Coolant must not reach the position coder on the back of a servo motor, so it needs a cover that also carries the signal connector. Measured from the motor's rear face, which is an octagon about 173 mm across flats and reaches 90 °C: the coder is 88 mm across, and its wiring stands up to 44 mm high. A ring on the face, 151 mm across and 5 high, can centre the cover. Four M4 threads lie on a 171 mm circle at alternate corners, one of them just right of the top as seen from behind (bolt notches reach in to radius 79 at the others), and a 3 mm soft gasket must be squeezed to 2.3 mm, no further. The connector faces up, 27.5 mm behind the face: flange 38.1 square, M3 screws 29.4 apart, barrel 28.6 mm across and 10 deep. There are 49 mm of length and a 174 mm square to fill. Make 4,000 a year.

Glass-filled PBT stands the 90 °C and oil, though years of hot, watery coolant need a test, and moulding gives the whole shape, connector seat included, in one shot. The wall is 3 mm with 1° of draft, and the cap is 46.5 mm deep, enough for the wiring.

At the eight corners the wall thickens to 4.5 mm and steps inwards in scallops, which leave ears outside, four of them for the M4 screws. Inside, the scallops run 0.5 mm clear of the 151 mm ring and centre the cap roughly; the screws then hold it to 0.2 mm, their play in the sleeves' 4.4 mm bores. The ears are 7.7 mm thick, and those four have 6 mm holes for metal sleeves of 10 mm. A screw clamps the sleeve, not the plastic, and the 2.3 mm left over is the squeezed gasket. The ears are hollow underneath, with a 4 mm floor, so that they don't sink in the mould.

A side core forms the flat connector seat, 39 mm square, with a 29.5 mm hole and four holes for threaded inserts. These four run right through the wall, so the inserts must be closed at the inner end, or coolant follows the screws in. The wall is 4.5 mm thick there.

The part in CadQuery (millimetres):

```python
"""Cap.

z = 0 is its open rim, 2.3 mm behind the motor's rear face (the squeezed gasket); z points to the closed end, and y is up.
REAR_FACE, CAP_AT and SIGNAL_AT are distances behind the motor's front flange face.
"""

import math
import cadquery as cq

FLANGE = 174
BODY_AF = 172
BODY_R = 5
FRONT_L = 55
REAR_L = 89
BOLT_PCD = 171
BOLT_ANGLES = [22.5 + 90 * k for k in range(4)]
CAP_SCREW_ANGLES = [a + 45 for a in BOLT_ANGLES]
CORNER_ANGLES = sorted(BOLT_ANGLES + CAP_SCREW_ANGLES)
SHEET = 0.5
LAYERS = 138
IRON_L = LAYERS * SHEET
PLATE_T = 4
STACK_L = IRON_L + 2 * PLATE_T
REAR_AT = FRONT_L + STACK_L
REAR_FACE = REAR_AT + REAR_L
CAP_GASKET_SQUEEZED = 2.3
CAP_AT = REAR_FACE + CAP_GASKET_SQUEEZED
CAP_AF = 173
CAP_L = 46.5
CAP_WALL = 3
CAP_DRAFT = 1
LIMITER = (4.4, 6, 10)  # bore, outside, length: the screw clamps through it, and it sets the gasket's squeeze
CAP_EAR_T = LIMITER[2] - CAP_GASKET_SQUEEZED
EAR_FLOOR, EAR_SKIRT = 4, 2  # the ears are hollow on the gasket's side
CAP_EDGE_R = 2.5
SCALLOP_R = 9
SCALLOP_CENTRE = 89.5
SCALLOP_LIP_R = 4
SCALLOP_WALL = 4.5  # leaves a sealing land of 3 beside the bolts' notches
SIGNAL_AT = 248.5
SIGNAL_SEAT = 85.5
SIGNAL_SEAT_W = 39
SIGNAL_SEAT_T = 4.5
SIGNAL_HOLE = 29.5
INSERT_D = 4
SIGNAL = dict(flange=38.1, holes=29.4, thread=31.75, bore=27.4, barrel=28.6, pin=1.6, tip=16)


def polar(radius, angle):
    return radius * math.cos(math.radians(angle)), radius * math.sin(math.radians(angle))


def circle_of(diameter, angles):
    return [polar(diameter / 2, a) for a in angles]


def square_of(pitch):
    return [(x * pitch / 2, y * pitch / 2) for x, y in ((1, 1), (-1, 1), (-1, -1), (1, -1))]


def slope(angle):
    return math.tan(math.radians(angle))


def octagon_points(across_flats):
    points = circle_of(across_flats / math.cos(math.pi / 8), CORNER_ANGLES)
    return points + points[:1]


def octagon(across_flats, corner):
    return cq.Sketch().polygon(octagon_points(across_flats)).vertices().fillet(corner).reset()


def facing_out(angle, radius, z):
    """A plane on the outside of the body: its normal points away from the axis, its y to the front."""
    return cq.Plane(origin=(*polar(radius, angle), z), xDir=(*polar(1, angle - 90), 0), normal=(*polar(1, angle), 0))


PARTING_R = BODY_R + (FLANGE - BODY_AF) / 2
SCALLOPS = [cq.Location((*polar(SCALLOP_CENTRE, a), 0), (0, 0, a)) for a in CORNER_ANGLES]


def scalloped(across_flats, scallop, lip):
    """An octagon with a scallop at each corner."""
    return (
        cq.Sketch()
        .polygon(octagon_points(across_flats))
        .push(SCALLOPS)
        .circle(scallop, mode="s")
        .reset()
        .vertices()
        .fillet(lip)
        .reset()
    )


def cap_outside():
    ears = cq.Workplane("XY").placeSketch(octagon(CAP_AF, PARTING_R)).extrude(CAP_EAR_T, taper=CAP_DRAFT)
    return (
        cq.Workplane("XY")
        .placeSketch(scalloped(CAP_AF, SCALLOP_R, SCALLOP_LIP_R))
        .extrude(CAP_L, taper=CAP_DRAFT)
        .faces(">Z")
        .edges()
        .fillet(CAP_EDGE_R)
        .union(ears)
    )


def cap_room():
    seat_back = SIGNAL_SEAT - SIGNAL_SEAT_T
    thicker = (  # the wall is thicker under the receptacle
        cq.Workplane("XY", origin=(0, 0, CAP_L))
        .center(0, seat_back - CAP_L * slope(CAP_DRAFT) / 2 + 5)
        .rect(SIGNAL_SEAT_W + 2 * SCALLOP_WALL, 10)
        .extrude(-CAP_L, taper=CAP_DRAFT)
    )
    return (
        cq.Workplane("XY")
        .placeSketch(scalloped(CAP_AF - 2 * CAP_WALL, SCALLOP_R + SCALLOP_WALL, CAP_EDGE_R))
        .extrude(CAP_L - CAP_WALL, taper=CAP_DRAFT)
        .faces(">Z")
        .edges()
        .fillet(1)
        .cut(thicker)
    )


def cap_seat():
    """What the side core forms: the receptacle's flat seat, its hole and the four holes for the inserts."""
    seat = facing_out(90, SIGNAL_SEAT, SIGNAL_AT - CAP_AT)
    flat = cq.Sketch().rect(SIGNAL_SEAT_W, SIGNAL_SEAT_W).vertices().fillet(3).reset()
    hole = cq.Workplane(seat).circle(SIGNAL_HOLE / 2).extrude(-SIGNAL_SEAT_T - 1, taper=CAP_DRAFT)
    inserts = (
        cq.Workplane(seat)
        .pushPoints(square_of(SIGNAL["holes"]))
        .circle(INSERT_D / 2)
        .extrude(-SIGNAL_SEAT_T - 1)
    )
    return cq.Workplane(seat).placeSketch(flat).extrude(5, taper=-10).union(hole).union(inserts)


def cap_ear_cores():
    """A pocket under each ear, and the holes for the sleeves."""
    pockets = (
        cq.Sketch()
        .push(SCALLOPS)
        .circle(SCALLOP_R + 0.5)
        .reset()
        .polygon(octagon_points(CAP_AF - 2 * EAR_SKIRT), mode="i")
        .vertices()
        .fillet(1.5)
        .reset()
    )
    sleeves = (
        cq.Workplane("XY")
        .pushPoints(circle_of(BOLT_PCD, CAP_SCREW_ANGLES))
        .circle(LIMITER[1] / 2)
        .extrude(CAP_EAR_T)
    )
    return cq.Workplane("XY").placeSketch(pockets).extrude(CAP_EAR_T - EAR_FLOOR, taper=CAP_DRAFT).union(sleeves)


result = cap_outside().cut(cap_room()).cut(cap_seat()).cut(cap_ear_cores())
```
